The top and the shelf of our console are flat panels, and people must see real wood boards there, with no gaps in winter. Please design the board that covers them.

Each panel has a 6 mm plywood core, held in a frame with a clear opening of 1520 x 410 mm. The core's upper face lies 4 mm below the frame's surface, and the boards must finish flush with it. The core's lower face is to be covered as well, to the same depth, and three battens are glued across underneath.

The top carries 50 kg, spread out. Rooms swing between 35 and 60% humidity. We need 1,200 covered faces a year; how many boards make up a face is your choice.

Left free, pine moves about 1.1% across its grain in a year, 4.5 mm over this opening. So the boards finish only 4 mm thick, which the flush surface asks for anyway, and are glued to the core over their whole face. The core's cross plies then hold them.

The grain runs the long way, where wood hardly moves. That allows a length of 1519.5 mm, with a hairline of 0.25 mm at each end. Seven boards of 58.5 mm fill the width with the same hairline at each side, and an odd number leaves no seam on the centre line.

The same board goes on both faces, so the panel is balanced and stays flat. It is a plain sawn rectangle with no joint cut in it: the core's rim holds the panel in the frame. After pressing, the panel is sanded flat in one go. The model shows the boards as they are then, 4 mm thick. They must be sawn to 4.5 mm, which leaves 0.5 mm to sand off each face; sawn to 4 mm, they would end up below the frame.

The model, in FreeCAD:

```python
"""Panel board. Glued to the core over its whole face; the pressed panel is sanded flat before it is framed."""

import FreeCAD as App
import Part
from FreeCAD import Vector

LENGTH = 1600
DEPTH = 500
LEG_X, LEG_Y = 45, 40  # the long rails are LEG_X wide, the end rails LEG_Y
SPAN_X, SPAN_Y = DEPTH - 2 * LEG_X, LENGTH - 2 * LEG_Y
BOARDS = 7
SEAM = 0.25  # hairline between a panel and its frame
BOARD_T = 4  # after sanding; sawn to 4.5
BOARD_W = (SPAN_X - 2 * SEAM) / BOARDS
length = SPAN_Y - 2 * SEAM
width = BOARD_W
thickness = BOARD_T

result = Part.makeBox(length, width, thickness, Vector(-length / 2, -width / 2, -thickness / 2))
Part.show(result)
```
